A cargo basket rests on a 40 x 40 x 3 mm steel box bearer that runs across a vehicle's hull, its underside 90 mm above the deck. At each end the bearer is held only by an ear of the hull's side, 52 mm wide and 3 mm thick, which bends easily sideways. Design the brace that stands between deck and bearer at each end. Measured inward from the ear's inner face, the basket's M10 screw sits at 177 mm. In a sideways slide the basket pushes the bearer along its length with about 3.5 kN. The neighbours are welded structural steel, painted, and out in all weather. 100 are needed a year.

Without a brace the two ears bend like leaves: 1.75 kN × 45 mm over 78 mm³ is about 1,000 MPa, so they would fold. A plate standing in the plane of the push carries it in shear instead. Two of them, 260 mm long and 3 mm thick, see less than 3 MPa of shear.

I make it a flat laser-cut blank of S355, 260 x 90 mm, welded to ear, deck and bearer. Its length comes from the basket's screw: it runs 83 mm past it, so the load comes down over the plate and not on a short toe under the bearer's thin bottom wall. The free end is hollowed to a 35 mm radius, which softens it where the seams end. At the ear, both corners are clipped by 8 mm to clear the seams that already lie there.

CAD program (OpenSCAD, mm):

```openscad
// Bearer knee. Braces the last bearer against side loads, and carries it past the basket's screw; its hollow end eases the ends of its seams

$fn = 96;

side_t = 3;
deck_z = 705;
bearer_box = [40, 40, 3];
bearer_knee_l = 260;  // a knee under each end of the last bearer
bearer_knee_r = 35;   // the hollow in its free end
rear_z = 835;

height = rear_z - bearer_box[1] - deck_z;

module knee() {
    linear_extrude(side_t)
        difference() {
            polygon([
                [8, 0], [bearer_knee_l, 0], [bearer_knee_l, height],
                [8, height], [0, height - 8], [0, 8]
            ]);
            translate([bearer_knee_l, height / 2])
                circle(bearer_knee_r);
        }
}

knee();
```
